- Transfers the force of a centring spring to a sliding sleeve in an actuator, or to the fixed cap when the sleeve is at rest or moves forward.
- Datum: the end face of the cap's hub, flat from 22.8 to 27.2 mm diameter; positive rearward.
- Sleeve: 20 mm outside behind a shoulder of 21.93 mm. At rest the shoulder is level with the datum; moving in, it lifts the ring by up to 6.8 mm.
- Spring: 24.5 mm outside, 1.8 mm wire, pressing forward with 63 to 84 N. Its front end can lie 3 to 5 mm behind the datum.
- The ring must conduct, as the sleeve is earthed through spring and ring.
- Dry wiring space, few movements. 1,500 yearly.

One flat face has to reach both supports: the sleeve's shoulder, which ends at 21.93, and the cap's hub, which starts at 22.8. A bore of 20.2 and an outside of 26 overlap both. On the shoulder the contact runs from 20.6 to 21.93, about 44 mm2, so 84 N gives 1.9 MPa.

With so little pressure, conduction chooses the material. I turn the ring from 6061-T6 and leave it bare, since an anodised skin would break the earth path.

It is 4 mm long. With 0.2 mm of play on the sleeve, that length limits its tilt to about 3 degrees when the spring pushes unevenly. The front 2 mm are cylindrical; behind them the outside tapers to 24.5, the spring's own diameter, so the last coil has a full seat with no ledge round it. The bore is chamfered 0.2 at both ends to slide over the sleeve.

The model, in CadQuery:

```python
"""Thrust ring."""

import cadquery as cq

THRUST_RING_D, THRUST_RING_L, SLIDING_BORE = 26, 4, 20.2
SPRING_D = 24.5

ring = (
    cq.Workplane("XZ")
    .polyline([
        (SLIDING_BORE / 2, 0),
        (THRUST_RING_D / 2, 0),
        (THRUST_RING_D / 2, 2),
        (SPRING_D / 2, THRUST_RING_L),
        (SLIDING_BORE / 2, THRUST_RING_L),
    ])
    .close()
    .revolve(360, (0, 0), (0, 1))
    .faces("<Z").edges(cq.selectors.RadiusNthSelector(1)).chamfer(0.3)
    .edges(cq.selectors.RadiusNthSelector(0)).chamfer(0.2)
)

result = ring
```
